A chess robot's playing surface sits over a circuit board that senses the men. This part holds the surface up round its edge and closes the sides. All sizes are in mm from the board's middle, on the deck.

- Above: a white ABS sheet, 400 x 392, glued on. Eight separate posts carry its middle.
- Inside: the circuit board, 372 x 340 x 1.6, its underside 3 above the deck, with chips and plugs on top that need another 3.
- Below: a flat wooden deck. Thread-forming screws of 2.9 come up through it at (±194, ±100) and (±100, ±190) and reach 6 above it.
- 21 wires of 0.8 leave through the far side (+y) at about x = -176.
- Players lean their hands on the edge. Indoors.
- One needed.

The sheet above is ABS, so the frame is ABS too: the two glue well and look like one piece. It is routed as a ring from flat stock, held down by tape.

The height is 8 mm. The circuit board's top face lies at 4.6 mm, which leaves 3.4 mm for chips and plugs, and the screws end 2 mm short of the sheet.

The walls are 12 mm wide. That puts the screws in their middle with almost 5 mm of plastic on each side of a 2.3 mm pilot hole, and it gives the glue a broad seat. The opening is 376 x 368 mm, so the circuit board drops in with 2 mm to spare at each end. Its inner corners have a 4 mm radius for the cutter.

A gap 16 mm wide and 5 mm high in the far wall lets the wires out along the deck. The 3 mm of wall left above it keeps the glue line unbroken. Gap, pilots and outline are all cut from the underside.

The model, in FreeCAD:

```python
"""Board frame."""

import FreeCAD as App
import Part
from FreeCAD import Vector

SIDES = (-1, 1)
BOARD_L = 400
BOARD_W = 392
BOARD_CORNER = 2
FRAME_H, FRAME_WALL, FRAME_R = 8, 12, 4  # hollow for the sensors
WIRE_GAP_X, WIRE_GAP_H = (-184, -168), 5
FRAME_SCREWS = [(i * (BOARD_L - FRAME_WALL) / 2, j * 100) for i in SIDES for j in SIDES] + [
    (i * 100, j * (BOARD_W - FRAME_WALL) / 2) for i in SIDES for j in SIDES]
FRAME_PILOT = 2.3


def rounded_block(length, width, height, radius):
    """A block centred on the z axis, with its upright edges rounded."""
    box = Part.makeBox(length, width, height, Vector(-length / 2, -width / 2, 0))
    return box.makeFillet(radius, [e for e in box.Edges if e.BoundBox.ZLength > height / 2])


def block(x, y, z):
    return Part.makeBox(x[1] - x[0], y[1] - y[0], z[1] - z[0], Vector(x[0], y[0], z[0]))


frame = rounded_block(BOARD_L, BOARD_W, FRAME_H, BOARD_CORNER)
frame = frame.cut(rounded_block(BOARD_L - 2 * FRAME_WALL, BOARD_W - 2 * FRAME_WALL, FRAME_H, FRAME_R))
frame = frame.cut(block(WIRE_GAP_X, (BOARD_W / 2 - FRAME_WALL, BOARD_W / 2), (0, WIRE_GAP_H)))
frame = frame.cut([Part.makeCylinder(FRAME_PILOT / 2, FRAME_H, Vector(x, y, 0)) for x, y in FRAME_SCREWS])

result = frame.removeSplitter()
Part.show(result)
```
